- Job: the upright of a crane-hung panel lifter, joining the lifting eye above to the tilt pivot below.
- Datum: the tilt pin's axis, heights measured upward.
- Below: two fork plates, 70 mm wide, their inner faces 120 mm apart, reach up to 250 mm and are fixed to the mast's sides for good.
- Above: a 12 mm eye plate, 78 mm wide, stands midway between the forks. Its tongue runs from 377 to 503 mm and has to be let into the mast for good.
- Clearance: when the lifter tilts to 90°, a lug sweeps to 157 mm from the pin, between the forks.
- Load: 3.6 kN from the hook. With the lifter leaning, this bends the mast by 0.49 kN m at 174 mm, across the forks' width.
- A 1.6 mm wire safety pin hangs at the top edge, 35 mm off centre.
- Outdoors, in rain; 200 a year.

The forks stand 120 mm apart, so a 120 × 60 × 4 tube in S355 fills the gap with no packing. The forks are 5 mm wider than the tube on each side, which leaves a ledge for fillet welds.

It is sawn 329 mm long, from 174 to 503 mm above the pin. That clears the lug by 17 mm and gives each fork 76 mm of overlap. Bending is light: 0.49 kN m on about 27,000 mm³ is 18 MPa.

A slot 12.4 mm wide is milled through both broad faces from the top, so the eye plate drops in and can be welded along both faces. Its end is round, which suits the cutter and leaves no sharp corner. A 3 mm hole near the mouth takes the safety pin. There are also three pairs of 7 mm holes through the broad faces and three 6 mm holes in each narrow one. Both ends stay open, so zinc and rain run out.

The model, in OpenSCAD:

```openscad
// Mast tube, drawn lying down: x runs up the mast from its lower end, which is
// 174 mm above the tilt pin's axis, and y runs from fork to fork.

$fn = 96;
eps = 0.1;

MAST_W = 120;
MAST_H = 60;
MAST_WALL = 4;
MAST_FROM = 174;
MAST_TO = 503;
MAST_LENGTH = MAST_TO - MAST_FROM;
MAST_FACE_HOLES = [22, 221, 311];
MAST_FACE_SPREAD = 54;
MAST_SIDE_HOLES = [144, 188, 232];
EYE_T = 12;
EYE_DEPTH = 126;
EYE_PLAY = 0.4;
RING_Y = -35;
RING_DROP = 7;

module rounded(width, height, radius) {
    offset(r = radius)
        square([width - 2 * radius, height - 2 * radius], center = true);
}

// A length of hollow section along x (EN 10219, corner radius two walls)
module stock(w, h, wall, length) {
    r = 2 * wall;
    rotate([90, 0, 90])
        difference() {
            linear_extrude(length)
                rounded(w, h, r);
            translate([0, 0, -eps])
                linear_extrude(length + 2 * eps)
                    rounded(w - 2 * wall, h - 2 * wall, r - wall);
        }
}

module from_top(x, size, d, through = true, y = 0) {
    depth = through ? size + eps : size / 4;
    translate([x, y, size / 2 - depth])
        cylinder(d = d, h = depth + eps);
}

module from_side(x, side, d, depth) {
    translate([x, side * (MAST_W / 2 + eps), 0])
        rotate([side * 90, 0, 0])
            cylinder(d = d, h = depth + eps);
}

module eye_slot() {
    translate([0, 0, -MAST_H])
        linear_extrude(2 * MAST_H)
            hull()
                for (end = [-1, 1])
                    translate([MAST_LENGTH + end * EYE_DEPTH, 0])
                        circle(d = EYE_T + EYE_PLAY);
}

difference() {
    stock(MAST_W, MAST_H, MAST_WALL, MAST_LENGTH);

    eye_slot();  // the eye plate's slot

    for (x = MAST_FACE_HOLES, side = [-1, 1])
        from_top(x, MAST_H, 7, y = side * MAST_FACE_SPREAD / 2);

    for (x = MAST_SIDE_HOLES, side = [-1, 1])
        from_side(x, side, 6, 3 * MAST_WALL);

    from_top(MAST_LENGTH - RING_DROP, MAST_H, 3, false, -RING_Y);
}
```
